Three nested gears at the top of a robot's forearm hang on one bearing, and this piece holds it. Datum is the top face of the forearm tube, heights upward.

The piece is clamped between that tube and the elbow housing, both aluminium, by twelve M10 screws on a 218 mm circle. The tube has a 190 mm recess, 6 deep; the housing has one 9 deep. The joint is 250 mm across.

The bearing is 60 × 95 × 26, with its lower face at 74 mm. A 75 × 95 × 10 lip seal above it keeps the gears' grease out of the tube. The lowest gear, 165 mm across, starts at 117 mm. Shafts of 48 mm pass down the middle. Above the top gear, from 198 mm up, a 45 × 75 × 16 bearing in the housing steadies the stack.

Tooth forces reach about 1.9 kN sideways, up to 100 mm above the bearing. It runs warm. 200 a year.

The bearing must sit true to both neighbours, and stay so when warm. Both are aluminium, so the carrier is too: 6061-T6, turned from tube, which grows with them. The bearing is steel and grows half as much: 40 °C warmer, its seat is 95 × 40 × 0.0000116 = 0.04 mm looser. The bearing can then shift by 0.02 mm, which is little beside the teeth's 0.2 mm of play, and the upper bearing keeps the stack from leaning.

An 8 mm flange, 248 mm across, is clamped between the two. Spigots of 189.9 mm, 5.5 long below and 8 above the flange, centre the parts on each other without reaching the bottom of their recesses.

From there a neck, 116 mm outside, rises to 114 mm, 3 mm short of the lowest gear. Its 95 mm bore takes everything from above: the bearing on a shoulder at 74, a circlip, then the seal. Below, the bore is 87 mm.

Strength is no issue. At the neck's foot, with no help from the upper bearing, the tooth forces bend it with about 1,900 × 0.16 = 300 N m, which gives 3 MPa. The wall is there for stiffness and for the circlip's groove.

The part in CadQuery (millimetres):

```python
"""Bearing carrier."""

import cadquery as cq

WIDE_SLIP = 0.07
CLEARANCE = {3: 3.4, 4: 4.5, 5: 5.5, 6: 6.6, 8: 9, 10: 11, 12: 13.5, 16: 17.5, 20: 22}

CIRCLIP_95 = (89, 98.5, 3)
CIRCLIP_PLAY = 0.15

TUBE_TOP, HOUSING_DRUM_R, TUBE_BOLTS, CARRIER_R, CARRIER_FLANGE = -435, 125, 109, 95, 8
ROLL_BEARING_OUTSIDE, ROLL_BEARING_WIDTH = 95, 26
ROLL_BEARING_Z = -361
CARRIER_SEAT = ROLL_BEARING_Z - TUBE_TOP
CARRIER_SPIGOT = CARRIER_R - WIDE_SLIP
CARRIER_BORE = 43.5
CARRIER_BOTTOM, CARRIER_TOP = -5.5, CARRIER_SEAT + 40
FLANGE_R = HOUSING_DRUM_R - 1
SEAT_R = ROLL_BEARING_OUTSIDE / 2
CHAMFER = 0.8  # on each outside corner

# (radius, height)
CARRIER_PROFILE = [
    (CARRIER_BORE, CARRIER_BOTTOM + CHAMFER),
    (CARRIER_BORE + CHAMFER, CARRIER_BOTTOM),
    (CARRIER_SPIGOT - CHAMFER, CARRIER_BOTTOM),
    (CARRIER_SPIGOT, CARRIER_BOTTOM + CHAMFER),
    (CARRIER_SPIGOT, 0),
    (FLANGE_R - CHAMFER, 0),
    (FLANGE_R, CHAMFER),
    (FLANGE_R, CARRIER_FLANGE - CHAMFER),
    (FLANGE_R - CHAMFER, CARRIER_FLANGE),
    (CARRIER_SPIGOT, CARRIER_FLANGE),
    (CARRIER_SPIGOT, 16 - CHAMFER),
    (CARRIER_SPIGOT - CHAMFER, 16),
    (70, 16),
    (58, 28),
    (58, CARRIER_TOP - CHAMFER),
    (58 - CHAMFER, CARRIER_TOP),
    (SEAT_R + CHAMFER, CARRIER_TOP),
    (SEAT_R, CARRIER_TOP - CHAMFER),
    (SEAT_R, CARRIER_SEAT),
    (CARRIER_BORE + CHAMFER, CARRIER_SEAT),
    (CARRIER_BORE, CARRIER_SEAT - CHAMFER),
]

carrier = cq.Workplane("XZ").polyline(CARRIER_PROFILE).close().revolve(360, (0, 0, 0), (0, 1, 0))

# Circlip groove
groove = (
    cq.Workplane("XY", origin=(0, 0, CARRIER_SEAT + ROLL_BEARING_WIDTH))
    .circle(CIRCLIP_95[1] / 2)
    .extrude(CIRCLIP_95[2] + CIRCLIP_PLAY)
)

# Tube screws
tube_screws = (
    cq.Workplane("XY", origin=(0, 0, CARRIER_FLANGE))
    .polarArray(TUBE_BOLTS, 15, 360, 12)
    .circle(CLEARANCE[10] / 2)
    .extrude(-(CARRIER_FLANGE + 1))
)

result = carrier.cut(groove).cut(tube_screws)
```
